The two rear legs of the sprayer try to splay, and a line of ties across the deck holds them against each other. You have the middle piece of that line.

From the machine's centre line, the two generator bearers show their facing sides at 235 mm left and right. They are square tubes, 40 mm high, and the neighbouring ties meet their far sides at the same height. An exhaust pipe 44 mm in diameter passes down through the deck, its centre 75 mm ahead of the tie's centre line and 120 mm to the right of the machine's.

When both rear wheels hit full bump, each leg puts up to 1.4 kN m of bending into the line. Assume that none of it is lost on the way. Twenty a year, outdoors, painted with the frame.

This is a short beam in nearly constant bending, so only the section matters. It should be 40 mm high, like the bearers, so that the bending passes straight through them into the next tie.

In a 40 mm square tube, 1.4 kN m gives about 400 MPa with 2 mm walls, which is past the 355 MPa yield of S355. With 4 mm walls it gives about 250 MPa. I take 40 x 40 x 4 mm. The bearers carry part of the moment in practice, so this is the upper limit.

The piece is 470 mm long, sawn square at both ends and welded between the bearers. Its front face is 20 mm from its centre line, so the exhaust pipe has 33 mm of air. It has no holes: nothing bolts to it, and a hole would take metal from the faces that work hardest.

CAD program (FreeCAD, mm):

```python
"""Middle tie, drawn along x from its left end at x = 0, with z up; the machine's centre line crosses it at x = 235."""

import FreeCAD as App
import Part
from FreeCAD import Vector

TUBE = 40
TIE_TUBE = (TUBE, TUBE, 4)
HALF = TUBE / 2

GEN_BEARER_Y = 255


def rounded_bar(length, w, h, radius):
    """A bar along x from x = 0, centred on the x axis, with its long edges rounded."""
    bar = Part.makeBox(length, w, h, Vector(0, -w / 2, -h / 2))
    long_edges = [e for e in bar.Edges if e.BoundBox.XLength > length / 2]
    return bar.makeFillet(radius, long_edges)


w, h, wall = TIE_TUBE
length = 2 * (GEN_BEARER_Y - HALF)

outer = rounded_bar(length, w, h, 2 * wall)
inner = rounded_bar(length, w - 2 * wall, h - 2 * wall, wall)
tube = outer.cut(inner)

result = tube
Part.show(result)
```
